A gripper's long sliding jaw has a second ball guide block on each side, behind its corner. This plate joins that block to the jaw's side bar. Datum: the centre of the block's mounting face, with its shim on.

- Block: four M5 threads, 30 mm apart along the travel and 38 mm in height.
- Side bar: 35 mm high, centred 42.5 mm below the datum, with its outer face 2 mm further out than the mounting face. Two M6 threads, 11 mm either side of the middle.
- Force between bar and block: up to 240 N, square to the plate.
- A fixed strip passes 38 mm out from the mounting face.
- The jaw's corner plates, 165 mm tall, are milled in the same batch, and one fixture should hold both.
- Plastic dust, indoors. 24 a year.

The bar lies 2 mm proud of the mounting face, so I let it into a groove 2 mm deep and 35.2 mm high, with a 0.5 mm lead-in. The groove, not the screws, then fixes its height.

I mill the plate from 6061-T6 and anodise it. It is 16 mm thick, which leaves room to sink the M5 heads by 5 mm and the M6 heads by 6.5 mm, so nothing stands out towards the strip. Bending at the lower block screws is 240 × 23.5 = 5,640 N mm, only about 5 MPa, so strength does not set the thickness.

The width of 45 mm leaves 2.5 mm outside the M5 counterbores. The height is 165 mm, to share the corner plates' fixture. The part below the groove carries nothing and costs 0.15 kg a plate. There is also a 17.5 mm hole at the datum, between the block's screws.

The model, in build123d:

```python
"""Trailing plate."""

import math
from collections import namedtuple
from build123d import *

FRONT = Vector(0, -1, 0)
BOTH = (-1, 1)
PITCH = {2.5: 0.45, 4: 0.7, 5: 0.8, 6: 1, 8: 1.25, 10: 1.25, 12: 1, 16: 1.5, 22: 1.5}
CLEARANCE = {4: 4.5, 5: 5.5, 6: 6.6, 8: 9, 10: 11, 12: 12.5, 16: 17.5}
COUNTERBORE = {4: 8, 5: 10, 6: 11, 8: 14}
RIVET_NUT = {4: (6, 10.5), 5: (7, 12)}  # hole and length of the flush blind rivet nuts
LEAD_IN = 0.4
DRILL_POINT = 118
GRID = 40
TOP = 220
RAIL_Z = TOP - GRID
LOWER_SLOT = RAIL_Z - GRID / 2
BLOCK_HOLES = (30, 38)
PLATE_T = 16
PLATE_TOP = 188
PLATE_BOTTOM = 23
TRAILING_W = 45
TRAILING_SCREW_U = 11
TRAILING_EYE = 16
BAR_Z = 117.5
BAR_H = 35
GROOVE_DEPTH = 2
GROOVE_PLAY = 0.2
GROOVE_LEAD = 0.5
Bore = namedtuple("Bore", "kind size at along depth through seat")


def clear(size, at, along, depth, seat=0):
    """A clearance hole through `depth` for a screw of that size, counterbored `seat` deep."""
    return Bore("clear", size, Vector(at), along, depth, True, seat)


def mouth(bore):
    """The finished diameter behind the lead-in."""
    return RIVET_NUT[bore.size][0] if bore.kind == "riveted" else bore.size


def pilot(bore):
    """Diameter and depth of what is drilled first."""
    if bore.kind == "tapped":
        return round(bore.size - PITCH[bore.size] + 0.001, 1), bore.depth + 3 * PITCH[bore.size]
    if bore.kind == "reamed":
        return round(bore.size) - (0.2 if bore.size <= 13 else 0.25), bore.depth + 1.5
    return CLEARANCE[bore.size] if bore.kind == "clear" else mouth(bore), bore.depth


def point_length(d):
    return d / 2 / math.tan(math.radians(DRILL_POINT / 2))


def outline(plane, points):
    with BuildSketch(plane) as sketch:
        Polygon(*points, align=None)
    return sketch.sketch


def spin(points, mode=Mode.ADD):
    """Revolves a half section of (radius, z) about Z."""
    revolve(outline(Plane.XZ, points), Axis.Z, mode=mode)


def hole_shape(bore):
    d, deep = pilot(bore)
    if bore.kind == "clear":
        head = [(COUNTERBORE[bore.size] / 2, 0), (COUNTERBORE[bore.size] / 2, bore.seat), (d / 2, bore.seat)] if bore.seat else [(d / 2, 0)]
        wall = [*head, (d / 2, bore.depth), (0, bore.depth)]
    else:
        r = mouth(bore) / 2
        floor = [(0, bore.depth)] if bore.through else [(d / 2, bore.depth), (d / 2, deep), (0, deep + point_length(d))]
        wall = [(r + LEAD_IN, 0), (r, LEAD_IN), (r, bore.depth), *floor]
    with BuildPart() as hole:
        spin([(0, 0), *wall])
    return hole.part


def drill(bores):
    for bore in bores:
        add(Plane(bore.at, z_dir=bore.along) * hole_shape(bore), mode=Mode.SUBTRACT)


def block(x, y, z, mode=Mode.ADD):
    """A box between two values on each axis."""
    with Locations((sum(x) / 2, sum(y) / 2, sum(z) / 2)):
        Box(x[1] - x[0], y[1] - y[0], z[1] - z[0], mode=mode)


def about(size):
    return -size / 2, size / 2


BLOCK_SCREW_HOLES = [clear(5, (s * BLOCK_HOLES[0] / 2, PLATE_T, k * BLOCK_HOLES[1] / 2), FRONT, PLATE_T, 5) for s in BOTH for k in BOTH]
GROOVE_Z = tuple(BAR_Z - LOWER_SLOT + edge for edge in about(BAR_H + GROOVE_PLAY))
TRAILING_BAR_HOLES = [clear(6, (s * TRAILING_SCREW_U, PLATE_T, BAR_Z - LOWER_SLOT), FRONT, PLATE_T - GROOVE_DEPTH, 6.5) for s in BOTH]


def groove_outline(edges):
    """Across a groove between two edges, and into it, with a lead-in on each side."""
    flank = lambda edge, out: [(edge + out * GROOVE_LEAD, 0), (edge, GROOVE_LEAD), (edge, GROOVE_DEPTH)]
    return flank(edges[1], 1) + flank(edges[0], -1)[::-1]


TRAILING_HOLES = BLOCK_SCREW_HOLES + TRAILING_BAR_HOLES + [clear(TRAILING_EYE, (0, PLATE_T, 0), FRONT, PLATE_T)]
width = TRAILING_W
holes = TRAILING_HOLES

with BuildPart() as plate:
    block(about(width), (0, PLATE_T), (PLATE_BOTTOM - LOWER_SLOT, PLATE_TOP - LOWER_SLOT))
    chamfer(plate.edges().filter_by(Axis.Y), 2)
    extrude(outline(Plane.ZY, groove_outline(GROOVE_Z)), width, both=True, mode=Mode.SUBTRACT)
    drill(holes)

result = plate.part
```
